A spinning disc sprays the crop from the end of a rod under our drone. This housing joins the rod to the disc's motor and keeps liquid off it.

The datum is the rim of the metal plate that carries the motor, with heights upward. The plate has a spigot 44 mm across and 9 mm high inside a 48 mm rim, and two M3 threads in its sides at 4.5 mm, opposite each other and a quarter turn from the feed tube. The motor is sealed, 28 mm across and ends at 24 mm.

A feed tube stands 17.7 mm off the axis. Its 7 mm collar ends at 20.3 mm and must be kept from rising. Above that it is 6 mm thick, and from 42 mm up it carries a valve 9.3 mm across.

The rod is a tube, 16 mm outside and 14 mm inside, with the motor's wires in it. A 3.4 mm hole crosses it 22 mm above its lower end, parallel to the plate's threads. Hands knock the disc, 32 mm below the datum, with 30 N. Farm chemicals everywhere; 600 a year.

Apart from its drilled holes the shape is round, so the housing is turned from both ends. Acetal stands up to most spray liquids, is light and needs no finish.

A 48 mm skirt, bored 44.2 mm, slips over the plate's spigot and is held by two M3 screws. From 21 mm up the housing narrows to a 20 mm stem. The cone ends at 42 mm, where the valve begins, and leaves it about 3 mm of room.

The feed tube passes through a 6.1 mm hole in the cone. Liquid running down the tube can creep through that 0.1 mm of play: the housing keeps off splashes, and the motor's own seal must keep out the rest. The tube's 7 mm collar can't pass the hole, so the sloping inner wall traps it with about 0.5 mm of play.

The rod enters 30 mm, down to a shoulder at 56 mm, and is held by a cross bolt. Below the shoulder a 12 mm bore passes the wires. A knock gives 30 N x 88 mm = 2.6 N m at the shoulder, or 6 MPa in the thinner wall just above it.

CAD program (FreeCAD, mm):

```python
"""Atomiser housing."""

import FreeCAD as App
import Part
from FreeCAD import Vector

CLEAR = {2.5: 2.9, 3: 3.4, 4: 4.5, 5: 5.5}  # ISO 273 medium
ROD_BOLT = 11
STEM_H = 86
STEM_SEAT = 56
HOUSING = [(24, 0), (24, 21), (10, 42), (10, STEM_H - 1), (9, STEM_H)]
HOUSING_BORE = [(8.05, STEM_H), (8.05, STEM_SEAT), (6, STEM_SEAT), (6, 36), (10.5, 36), (22.1, 19.5), (22.1, 0)]
FEED_X = -17.7
FEED_HOLE = 6.1
HOUSING_SCREW_Z = 4.5


def turned(profile):
    points = [Vector(r, 0, z) for r, z in profile]
    face = Part.Face(Part.makePolygon(points + points[:1]))
    return face.revolve(Vector(0, 0, 0), Vector(0, 0, 1), 360)


part = turned(HOUSING + HOUSING_BORE)
holes = [Part.makeCylinder(FEED_HOLE / 2, STEM_H + 2, Vector(FEED_X, 0, -1))]
for z in (HOUSING_SCREW_Z, STEM_SEAT + 2 * ROD_BOLT):
    holes.append(Part.makeCylinder(CLEAR[3] / 2, 60, Vector(0, -30, z), Vector(0, 1, 0)))

result = part.cut(holes)
Part.show(result)
```
